We need a bracket that carries a round underwater lamp beside its post, on the deck of a beach rover.

Take the lamp's axis as datum, seen from the front. The lamp is 96 mm across and weighs about 0.9 kg. Its flat back has M5 threads 34 mm above and 34 mm below the axis. A cable connector with a 17 mm hexagon is screwed into the centre of the back, and must stay reachable with the bracket on.

The post stands 61 mm to one side. Its front face is 18 mm wide, lies 6 mm behind the lamp's back, and has M5 threads 16 mm above and 13 mm below the axis. The post ends 23 mm above the axis, and the deck is 54 mm below it.

Driving shocks reach 3 g, in salt water. Quantity: 20 a year.

Lamp back and post front are parallel, with one plate's thickness between them, so a flat plate does the job without a bend. It is laser-cut from 6 mm 6061-T6, tumbled to take off the sharp edges, and black anodised.

Behind the lamp it is a disc 88 mm across, 4 mm inside the lamp's edge all round. From there a tongue 63 mm high runs to the post and ends flush with its top and its far side.

A 24 mm hole in the middle clears the connector's hexagon, whose corners measure just under 20 mm. Four 5.5 mm holes take the M5 screws.

At 3 g the lamp pulls with 0.9 × 29.4 = 26 N. At 61 mm that is 1.6 N m, or 1,600 / (63 × 6² / 6) = 4 MPa across the tongue. Load therefore hardly matters.

The part in build123d (millimetres):

```python
"""Lamp arm."""

import math
from functools import cache
from build123d import *

CLEAR = {3: 3.4, 4: 4.5, 5: 5.5, 6: 6.6, 8: 9, 10: 11}
LAMP_D = 96
LAMP_MOUNTS = 34
ARM_T = 6
ARM_SCREWS = [(61, 16), (61, -13)]
POST = (18, 30, 77)
DOWN = (Align.CENTER, Align.CENTER, Align.MAX)
Z = Vector(0, 0, 1)


def circle_of(pcd, angles, z=0):
    """Points on a pitch circle: at the given angles, or so many evenly spaced."""
    angles = [360 * k / angles for k in range(angles)] if isinstance(angles, int) else angles
    return [(pcd / 2 * math.cos(math.radians(a)), pcd / 2 * math.sin(math.radians(a)), z) for a in angles]


def facing(points, out):
    return [Location(Plane(origin=p, z_dir=out)) for p in points]


def holes(points, out, d, depth):
    """Holes, or threads right through, from a face that looks along out."""
    with Locations(*facing(points, out)):
        Cylinder(d / 2, depth, align=DOWN, mode=Mode.SUBTRACT)


def rounded_outline(*corners):
    """A flat outline, anticlockwise: (x, y) or (x, y, radius) for each corner."""
    with BuildSketch() as outline:
        Polygon(*[c[:2] for c in corners], align=None)
        for corner in corners:
            if len(corner) > 2:
                fillet(outline.vertices().sort_by_distance((*corner[:2], 0))[0], corner[2])
    return outline.sketch


@cache
def make_lamp_arm():
    reach = ARM_SCREWS[0][0] + POST[0] / 2
    with BuildPart() as arm:
        with BuildSketch():
            Circle(LAMP_D / 2 - 4)
            add(rounded_outline((0, -40), (reach, -40, 4), (reach, 23, 4), (0, 23)))
        extrude(amount=ARM_T)
        holes([(0, 0, 0)], -Z, 24, ARM_T)
        holes(circle_of(2 * LAMP_MOUNTS, (90, 270)) + [(*p, 0) for p in ARM_SCREWS], -Z, CLEAR[5], ARM_T)
    return arm.part


result = make_lamp_arm()
```
